This is the upper arm of a ladling robot. It swings freely with its shoulder shaft and carries the forearm at its elbow. Datum: shoulder axis; levels count forward from the machine's plate.

- Shoulder: 55 mm shaft; its 82 mm flange seats at level 164 with six M6 on a 69 mm circle. A bearing stack ends at level 103.
- Elbow, 730 mm away: two 50 × 80 × 20 taper bearings, outer faces at 116 and 166, with an 8 mm seal behind. A forearm ring ends at level 107.
- Chain cover: joint at level 172; M5 screws at 255, 475 and 630 mm, 6 mm dowel at 80.
- Counterweight, 22 kg: its flat, with two M12 threads 32 mm apart, is centred 202 mm behind and 58 above the shoulder, rising 6.5° rearward, at level 147.
- Four M4 lead clips behind.

Worst load: a jammed chain at level 192 pulls both ends together with 8.1 kN. Hot, splashed; 300 a year.

The jammed chain decides the section, because it pulls well in front of the arm. I make the beam a channel, 95 mm wide and 34 deep, open toward the chain, with floor and walls of about 8 mm. Its centroid lies some 44 mm behind the chain, so 8.1 kN bends it with 355 N m. Bending and compression together give about 90 MPa at the pockets. Ductile iron carries that with margin and won't crack from a knock.

Sand casting suits 300 a year and forms beam, hubs and tail in one piece. Three pockets save weight; the solid metal between and beyond them takes the cover's screws, driven from behind.

The shoulder hub reaches back to level 103 to clamp the bearing stack. The elbow hub stops at 108, 1 mm clear of the forearm's ring. A solid tail, 70 mm wide, follows the counterweight's 6.5° slope and takes its screws right through. A drilled way greases the elbow between its bearings.

The part in CadQuery (millimetres):

```python
"""Main arm."""

import math
import cadquery as cq

PITCH = {4: 0.7, 6: 1}
LEAD_IN = 0.5  # chamfer on shafts, spigots and seats
DRAFT, STOCK = 1.5, 3  # on castings

ARM_L = 730
CLEAR_5 = 5.5
ARM_W = 95
ARM_BACK = 138
ARM_FRONT = 172
ARM_WALL = 8
SHOULDER_HUB_BACK, ELBOW_HUB_BACK, ARM_PARTING, PAD_L = 103, 108, ARM_BACK + ARM_WALL, 72
ARM_HUBS = ((0, SHOULDER_HUB_BACK), (ARM_L, ELBOW_HUB_BACK))
TAIL_ANGLE, TAIL_L, TAIL_W, TAIL_BACK, TAIL_FRONT = -6.5, 257, 70, 126, 168
WEIGHT_ALONG = -207
WEIGHT_SCREW_X, WEIGHT_MID = (-16, 16), (TAIL_BACK + TAIL_FRONT) / 2
ARM_POCKETS, COVER_POST_X = ((92, 243), (267, 463), (487, 618)), (80, 255, 475, 630)
COVER_DOWEL_X, *COVER_SCREW_X = COVER_POST_X  # the screws lie beyond the plate's edge, where a driver reaches them from behind
COVER_DOWEL_D = 6
BREATHER_X, BREATHER_LEVEL, BREATHER_D = 532, 152, 8
SPARE_X, SPARE_LEVEL = (63, 77), 150
DRAIN_X, DRAIN_Y, DRAIN_D = (118, 590), -16, 6
LEAD_Y = 30
LEAD_CLIP_REACH = 13
SHOULDER_D = 55
SHOULDER_FLANGE = 82
SHOULDER_CIRCLE = 69
SHOULDER_SEAT = 164
ELBOW_BEARING = (50, 80, 20)
ELBOW_HOLE = 72
ELBOW_REAR_CONE = 116
ELBOW_FRONT_CONE = 166


def tapped(d, depth):
    """Diameter and depth of the thread, then of its drill."""
    return (d, depth), (d - PITCH[d], depth + 3 * PITCH[d])


def drill(body, mouths, *steps):
    """Holes along the normal of the mouths' workplane, with (diameter, depth) for each step."""
    for d, depth in steps:
        body = body.cut(mouths.circle(d / 2).extrude(depth))
    return body


def bore(x, points):
    """A stepped bore along Z through (x, 0), from its (radius, z) points."""
    profile = [(0, points[0][1]), *points, (0, points[-1][1])]
    return cq.Workplane("XZ", origin=(x, 0, 0)).polyline(profile).close().revolve(360, (0, 0, 0), (0, 1, 0))


def two_ways(outline, back, front, angle=1):
    """A cast form that draws both ways from the parting."""
    parting = cq.Workplane("XY", origin=(0, 0, ARM_PARTING)).placeSketch(outline)
    rear = parting.extrude(back - ARM_PARTING, taper=angle)
    return rear.union(parting.extrude(front - ARM_PARTING, taper=angle))


# Tail, along X until it is turned, with the counterweight's pad
tail = two_ways(
    cq.Sketch().push([(-TAIL_L / 2, 0)]).rect(TAIL_L, TAIL_W).reset().vertices().fillet(2).reset(),
    TAIL_BACK, TAIL_FRONT,
)
pad = two_ways(
    cq.Sketch().push([(WEIGHT_ALONG, TAIL_W / 2 + (STOCK - 8) / 2)]).rect(PAD_L, STOCK + 8).reset(),
    TAIL_BACK, TAIL_FRONT,
)
pad_stock = cq.Workplane("XY", origin=(WEIGHT_ALONG, TAIL_W / 2 + STOCK, WEIGHT_MID)).box(
    PAD_L + 2, 2 * STOCK, TAIL_FRONT - TAIL_BACK
)
tail = tail.union(pad).cut(pad_stock)
weight_screws = cq.Workplane("ZX", origin=(0, -TAIL_W / 2, 0)).pushPoints(
    [(WEIGHT_MID, WEIGHT_ALONG + x) for x in WEIGHT_SCREW_X]
)
tail = drill(tail, weight_screws, (20, 14), (13.5, TAIL_W))
tail = tail.rotate((0, 0, 0), (0, 0, 1), TAIL_ANGLE)

# Casting
arm = two_ways(cq.Sketch().push([(ARM_L / 2, 0)]).slot(ARM_L, ARM_W).reset(), ARM_BACK, ARM_FRONT)
for x, back in ARM_HUBS:
    hub = cq.Workplane("XY", origin=(x, 0, ARM_BACK + 1)).circle((ARM_W - 1) / 2).extrude(back - ARM_BACK - 1, taper=1)
    arm = arm.union(hub)
arm = arm.union(tail)
for x0, x1 in ARM_POCKETS:
    outline = cq.Sketch().rect(x1 - x0, ARM_W - 2 * ARM_WALL).vertices().fillet(12).reset()
    pocket = (
        cq.Workplane("XY", origin=((x0 + x1) / 2, 0, ARM_FRONT + STOCK))
        .placeSketch(outline)
        .extrude(ARM_PARTING - ARM_FRONT - STOCK, taper=DRAFT)
        .faces("<Z")
        .edges()
        .fillet(4)
    )
    arm = arm.cut(pocket)

# Seats
shoulder_r, flange_r = SHOULDER_D / 2, (SHOULDER_FLANGE + 1) / 2
ARM_SHOULDER_SEAT = [
    (shoulder_r + LEAD_IN, SHOULDER_HUB_BACK),
    (shoulder_r, SHOULDER_HUB_BACK + LEAD_IN),
    (shoulder_r, SHOULDER_SEAT - LEAD_IN),
    (shoulder_r + LEAD_IN, SHOULDER_SEAT),
    (flange_r, SHOULDER_SEAT),
    (flange_r, ARM_FRONT - LEAD_IN),
    (flange_r + LEAD_IN, ARM_FRONT),
]
bearing_r, hole_r = ELBOW_BEARING[1] / 2, ELBOW_HOLE / 2
rear_seat, front_seat = ELBOW_REAR_CONE + ELBOW_BEARING[2], ELBOW_FRONT_CONE - ELBOW_BEARING[2]
ARM_ELBOW_SEAT = [
    (bearing_r + LEAD_IN, ELBOW_HUB_BACK),
    (bearing_r, ELBOW_HUB_BACK + LEAD_IN),
    (bearing_r, rear_seat),
    (hole_r + LEAD_IN, rear_seat),
    (hole_r, rear_seat + LEAD_IN),
    (hole_r, front_seat - LEAD_IN),
    (hole_r + LEAD_IN, front_seat),
    (bearing_r, front_seat),
    (bearing_r, ARM_FRONT - LEAD_IN),
    (bearing_r + LEAD_IN, ARM_FRONT),
]
arm = arm.cut(bore(0, ARM_SHOULDER_SEAT)).cut(bore(ARM_L, ARM_ELBOW_SEAT))

# Holes from the front: shoulder shaft, cover's dowel
shaft_seat = cq.Workplane(cq.Plane((0, 0, SHOULDER_SEAT), (1, 0, 0), (0, 0, -1)))
shaft_screws = shaft_seat.polarArray(SHOULDER_CIRCLE / 2, 30, 360, 6)
arm = drill(arm, shaft_screws, *tapped(6, 13))
front = cq.Workplane(cq.Plane((0, 0, ARM_FRONT), (1, 0, 0), (0, 0, -1)))
arm = drill(arm, front.pushPoints([(COVER_DOWEL_X, 0)]), (COVER_DOWEL_D, 12))

# Holes from the rear: cover, lead clips, drains
rear = cq.Workplane("XY", origin=(0, 0, ARM_BACK))
arm = drill(arm, rear.pushPoints([(x, 0) for x in COVER_SCREW_X]), (10, 14), (CLEAR_5, ARM_FRONT - ARM_BACK))
arm = drill(arm, rear.pushPoints([(x, LEAD_Y - LEAD_CLIP_REACH) for x in COVER_POST_X]), *tapped(4, 9))
arm = drill(arm, rear.pushPoints([(x, DRAIN_Y) for x in DRAIN_X]), (DRAIN_D, ARM_WALL))

# Holes from the edges: breather, spare
edge = cq.Workplane("XZ", origin=(0, ARM_W / 2, 0))
arm = drill(arm, edge.pushPoints([(BREATHER_X, BREATHER_LEVEL)]), (BREATHER_D, ARM_WALL + 2))
arm = drill(arm, edge.pushPoints([(x, SPARE_LEVEL) for x in SPARE_X]), *tapped(4, 8))

# Grease, to the room between the elbow's bearings
grease = cq.Workplane("ZX", origin=(0, -ARM_W / 2, 0)).pushPoints([((ELBOW_REAR_CONE + ELBOW_FRONT_CONE) / 2, ARM_L)])
arm = drill(arm, grease, (6, 8), (6 - PITCH[6], (ARM_W - ELBOW_HOLE) / 2 + 1))

result = arm
```
